- Top longitudinal member on one side of a machine's welded base frame. It joins the front and rear legs and carries the bed's cross members, a hood and a control console.
- Datum: the rail's front end, on its centreline.
- Legs: 60 mm square, centred at 30 and 1,093.5 mm; the rear leg's back face is the end of the frame.
- Cross members, 60 mm high, meet the inner face at 30, 505, 905 and 1,093.5 mm, flush at top and bottom.
- Console bolts pass vertically in 12 mm sleeves at 180 and 455 mm. Hood bolts pass in 18 mm sleeves at 835 and 1,015 mm. All sleeves are welded in.
- Load: 3.5 kN in all; take it as one force midway between the legs.
- Indoor use, painted with the frame; 300 a year.

The rail has to span 1,063.5 mm between leg centres and meet 60 mm members flush. A 60 x 60 x 3 mm box section in S235 does both, and welds to them without adapters.

With 3.5 kN at mid-span the moment is 3,500 x 1,063.5 / 4 = 930 N m. With its rounded corners the section modulus is 11,900 mm³, so the stress is 78 MPa against a yield of 235. At the 455 mm hole, the worst of the drilled sections, it is 75 MPa.

It is sawn square to 1,123.5 mm, so that it covers both legs' tops and closes their ends. Four vertical holes go through both walls: two of 12.25 mm and two of 18.25 mm. Each is 0.25 mm over its sleeve, enough to slide it in and little enough to weld round. The sleeves take the bolts' clamping force, which would otherwise press the 3 mm walls together.

The part in build123d (millimetres):

```python
"""Upper side rail. The origin is on its centreline, 635 mm behind its front end, and y points to the rear."""

from build123d import *

RIGHT, LEFT, REAR, FORE, UP, DOWN = (Vector(v) for v in ((1, 0, 0), (-1, 0, 0), (0, 1, 0), (0, -1, 0), (0, 0, 1), (0, 0, -1)))
CUT = Mode.SUBTRACT
BACK = 488.5
TUBE, TUBE_WALL = 60, 3
CONSOLE_SLEEVE, HOOD_SLEEVE, SLEEVE_PLAY = (12, 7), (18, 11), 0.25  # welded through the rail where bolts pass
LEG_Y = (-605, BACK - TUBE / 2)
FRAME_FRONT = LEG_Y[0] - TUBE / 2
STRAP_Y = (-455, -180)
HOOD_BOLT_Y = (200, 380)


def span(size):
    return (-size / 2, size / 2) if isinstance(size, (int, float)) else tuple(sorted(size))


def pegs(points, way, d, long, mode=Mode.ADD):
    """A cylinder from each point along way."""
    with Locations(*(Plane(p, z_dir=way).location for p in points)):
        Cylinder(d / 2, long, align=(Align.CENTER, Align.CENTER, Align.MIN), mode=mode)


def holes(points, way, d, deep):
    pegs(points, way, d, deep, CUT)


def outline(*corners):
    """A sketch through corners (x, y) or (x, y, radius)."""
    points = [c[:2] for c in corners]
    area = sum(a[0] * b[1] - a[1] * b[0] for a, b in zip(points, points[1:] + points[:1]))
    with BuildSketch() as sketch:
        Polygon(*(points if area > 0 else points[::-1]), align=None)
        for x, y, r in (c for c in corners if len(c) == 3):
            fillet(sketch.vertices().sort_by_distance((x, y, 0))[0], r)
    return sketch.sketch


def oblong(x, y, r):
    (x0, x1), (y0, y1) = span(x), span(y)
    return outline((x0, y0, r), (x1, y0, r), (x1, y1, r), (x0, y1, r))


def prism(sketch, axis, limits, mode=Mode.ADD):
    """Extrudes a sketch between two limits: one in (y, z) along "x", in (x, z) along "y", in (x, y) along "z"."""
    low, high = span(limits)
    plane = {"x": Plane.YZ.offset(low), "y": Plane.XZ.offset(-high), "z": Plane.XY.offset(low)}[axis]
    extrude(plane * sketch, high - low, dir=plane.z_dir, mode=mode)


def tube(axis, a, b, wall, limits):
    """Welded steel box section."""
    prism(oblong(a, b, 1.5 * wall), axis, limits)
    prism(oblong(a - 2 * wall, b - 2 * wall, 0.5 * wall), axis, limits, CUT)


with BuildPart() as part:
    tube("y", TUBE, TUBE, TUBE_WALL, (FRAME_FRONT, BACK))
    holes([(0, y, TUBE / 2) for y in STRAP_Y], DOWN, CONSOLE_SLEEVE[0] + SLEEVE_PLAY, TUBE)
    holes([(0, y, TUBE / 2) for y in HOOD_BOLT_Y], DOWN, HOOD_SLEEVE[0] + SLEEVE_PLAY, TUBE)

result = part.part
```
